The metal foot of a walking robot must not touch the floor. What goes underneath is yours to design.

Take the ankle axis as origin, x forward and z up.

1. The foot's underside is flat at z = −42, 38 mm wide, from x = −72 to 150, with a 28 mm slot from −48 to 66 and a hollow, 26 mm wide and 6 mm deep, from 72 to 112. Two 3.5 mm holes run up through the foot at x = 95 and 142. Its heel face rises to z = −35, its toe face to z = −37.
2. The floor is at z = −62 when the robot stands.
3. One foot carries the whole 565 N at each step, on the heel first and then on the ball.
4. It should stand firmly on floors that are not quite flat, grip smooth hall flooring and soften the footfall.
5. The toe may strike door sills.
6. It is renewed when worn. 100 are needed a year, for dry indoor use.

Grip and a soft footfall ask for rubber; natural rubber gives both on dry floors. The sole has one profile over its full 38 mm width, so it is pressed lying on its side in a simple mould.

It is 20 mm thick under heel and ball. Between them an arch rises about 10 mm off the floor, so the foot stands on its two ends and does not rock on a high spot in the middle. The heel pad is about 53 mm long and the ball pad 84 mm. The full 565 N on the heel alone presses on the floor with 565 / (53 × 38) = 0.28 MPa on average. Above the pad the foot's slot leaves only 24 × 38 + 28 × 10 = 1192 mm² of metal, so there the rubber bears 565 / 1192 = 0.47 MPa, which is still light for natural rubber.

At the back, a wedge of rubber rises over the heel face. In front the sole runs on to about x = 191, so 41 mm of rubber meets a door sill before the metal does. These two ends also locate the sole lengthwise while it is bonded on.

CAD program (CadQuery, mm):

```python
"""Sole."""

import math
import cadquery as cq

ANKLE_HIGH = 62
FOOT_HALF = 19
FOOT_UNDER = -42
SOLE_OUTLINE = [(-84, -50, 4), (-76, -ANKLE_HIGH, 6), (-15, -ANKLE_HIGH, 40), (32, -50, 90), (95, -ANKLE_HIGH, 60), (186, -ANKLE_HIGH, 3), (192, -55, 3), (170, -36, 8), (150, -37), (150, FOOT_UNDER), (-72, FOOT_UNDER), (-72, -35)]


def arcs_and_lines(plane, corners):
    """A closed wire through corners, each one point or the three points of an arc."""
    wire = cq.Workplane(plane).moveTo(corners[0][0].x, corners[0][0].y)
    for k, corner in enumerate(corners):
        if k > 0:
            wire = wire.lineTo(corner[0].x, corner[0].y)
        if len(corner) == 3:
            wire = wire.threePointArc(corner[1].toTuple()[:2], corner[2].toTuple()[:2])
    return wire.close()


def outline(plane, *points):
    """A polygon through (x, y) or (x, y, corner radius)."""
    spots, corners = [cq.Vector(*p[:2]) for p in points], []
    for k, point in enumerate(points):
        if len(point) == 2:
            corners.append([spots[k]])
            continue
        back, on = (spots[k - 1] - spots[k]).normalized(), (spots[(k + 1) % len(spots)] - spots[k]).normalized()
        half, radius = math.acos(back.dot(on)) / 2, point[2]
        reach = radius / math.tan(half)
        corners.append([spots[k] + back * reach, spots[k] + (back + on).normalized() * (radius / math.sin(half) - radius), spots[k] + on * reach])
    return arcs_and_lines(plane, corners)


sole = outline("XZ", *SOLE_OUTLINE).extrude(FOOT_HALF, both=True)

result = sole
```
